In every slot of a servo motor's stator two coils of different phases lie side by side. Something has to part them.
- Free lane between the coils: 2.8 mm wide. It runs from the slot's closing strip, 40.4 mm from the motor's axis, out to the slot lining at 53.4 mm.
- Stack: 84 mm long. Beyond its ends the coils curve away from each other, with a bend of about 8 mm that begins 1.6 mm out.
- A ring board lies 11 mm beyond the rear end.
- It goes in endwise after winding, and is soaked in resin with the coils.
- Up to 410 V between phases, and up to 150 °C.
- 240,000 a year.

The heat rules out common films, so I use aramid paper, which also soaks up the resin. A flat strip cut on a steel-rule die needs no forming.

It is 13 mm wide, the whole depth of the lane, so no wire can creep past an edge. At 0.5 mm thick it is stiff enough to be pushed in endwise and loose in the 2.8 mm lane.

The length is 100 mm, 8 mm beyond the stack at each end. By there each coil has curved back by some 3 mm, so the phases stand well apart without paper, and 3 mm remain to the ring board. Corners rounded by 1 mm keep the strip from catching on the lining as it goes in.

CAD program (build123d, mm):

```python
"""Phase separator. Parts the two coils in a slot, from the wedge to the liner's floor.

Drawn flat, not in its place in the motor: x runs outward through the lane's depth, from the strip's middle;
y runs along the stack, from the strip's front end, 8 mm before the stack.
"""

import math
from build123d import *

LAM_T = 0.5
LAMS = 168
STACK_L = LAM_T * LAMS
SLOTS = 12
TOOTH_W = 10
SHOE_R = 38.5
YOKE_R = 54.5
SLOT_MOUTH = 3
LINER_T = 0.5
WEDGE_T = 0.5
WEDGE_OVER = 8


def polar(r, angle):
    return (r * math.cos(math.radians(angle)), r * math.sin(math.radians(angle)))


def in_slot(u, v):
    """A place u along a tooth and v across it, seen from the next slot, which lies along x."""
    c, s = polar(1, 180 / SLOTS)
    return (u * c + v * s, u * s - v * c)


def beside_lane(u, width):
    """How far from a tooth's middle, at u along it, a lane down the middle of the slot begins."""
    c, s = polar(1, 180 / SLOTS)
    return (u * s - width / 2) / c


SHOE_TIP = beside_lane(SHOE_R, SLOT_MOUTH)
SLOT_FLOOR = in_slot(YOKE_R, TOOTH_W / 2)[0]
WEDGE_X = in_slot(SHOE_R + LINER_T, SHOE_TIP)[0]  # the wedge lies on the tips of the liner's lips
width = SLOT_FLOOR - LINER_T - WEDGE_X - WEDGE_T

with BuildPart() as strip:
    with BuildSketch():
        RectangleRounded(width, STACK_L + 2 * WEDGE_OVER, 1, align=(Align.CENTER, Align.MIN))
    extrude(amount=WEDGE_T)

result = strip.part
```
